Forty of these are needed a year, two for each press brake. The part pushes the die rail sideways into line, by hand, through a clamp bar that lies on the rail, flush with its front. Measured from the rail's front face, a fixed bracket begins at 115 mm and is 30 thick, with an M16 x 2 thread right through it. The part reaches through this thread to the bar and must draw back 4 mm from it, but no further, so that it can't be lost. It is turned by a 10 mm rod with an M10 end and a ball, set crosswise, on which a hand pulls with about 100 N at 127 mm. This gives a push of up to 7 kN. It works in oil and dust.

A hand pull of 100 N at 127 mm through an oiled M16 thread gives about 7 kN, so a plain C45 spindle is strong enough. It is turned from bar, 220 long.

The front 112 mm is 12 mm in diameter, so it passes through the bracket's thread. A 4 mm cross hole at 109 takes a pin, driven in once the spindle is in place. The pin's edge is then 4 mm behind the bracket, which limits the travel and keeps the spindle in. At that hole the push gives about 107 N/mm².

The M16 thread is 66 long. The head is 28 in diameter, with an M10 thread straight through it for the rod. The rod's axis is 60 mm in front of the bracket, which leaves room for the hand.

The part in build123d (millimetres):

```python
"""Adjuster spindle."""

from functools import cache
from build123d import *

UP = (0, 0, 1)
RIGHT = (1, 0, 0)
CUT = Mode.SUBTRACT
TABLE_W = 400
DIE_RAIL_W = 170
ADJUSTER_HUB = 205
ADJUSTER_TRAVEL = 4
ADJUSTER_PIN = (TABLE_W - DIE_RAIL_W) / 2 - ADJUSTER_TRAVEL - 2


def at(point, way=UP):
    """A place whose z axis points along way."""
    return Location(Plane(origin=point, z_dir=way))


def outline(corners):
    """A polygon of corners (u, v) or (u, v, radius)."""
    area = sum(a[0] * b[1] - b[0] * a[1] for a, b in zip(corners, [*corners[1:], corners[0]]))
    with BuildSketch() as shape:
        Polygon(*[c[:2] for c in corners[::1 if area > 0 else -1]], align=None)
        for u, v, radius in (c for c in corners if len(c) == 3 and c[2]):
            fillet(shape.vertices().sort_by_distance((u, v, 0))[0], radius)
    return shape.sketch


def turned(corners, place=Location(), mode=Mode.ADD):
    """A half section (radius, z) revolved about the z axis of a place."""
    revolve(place * (Plane.XZ * outline(corners)), Axis.Z.located(place), mode=mode)


def boss(points, way, diameter, length, mode=Mode.ADD):
    """Cylinders that start at the points and run along way."""
    with Locations(*[at(point, way) for point in points]):
        Cylinder(diameter / 2, length, align=(Align.CENTER, Align.CENTER, Align.MIN), mode=mode)


def drill(points, way, diameter, depth):
    """Holes; tapped ones are drawn at their major diameter."""
    boss(points, way, diameter, depth, CUT)


@cache
def make_adjuster_spindle():
    """M16 spindle that pushes the die rail into line; its tip is the origin."""
    with BuildPart() as spindle:
        turned([(0, 0), (5, 0), (6, 1), (6, ADJUSTER_PIN + 3), (8, ADJUSTER_PIN + 5), (8, ADJUSTER_HUB - 15), (14, ADJUSTER_HUB - 15), (14, ADJUSTER_HUB + 12),
                (11, ADJUSTER_HUB + 15), (0, ADJUSTER_HUB + 15)])
        drill([(-14, 0, ADJUSTER_HUB)], RIGHT, 10, 28)
        drill([(-6, 0, ADJUSTER_PIN)], RIGHT, 4, 12)
    return spindle.part


result = make_adjuster_spindle()
```
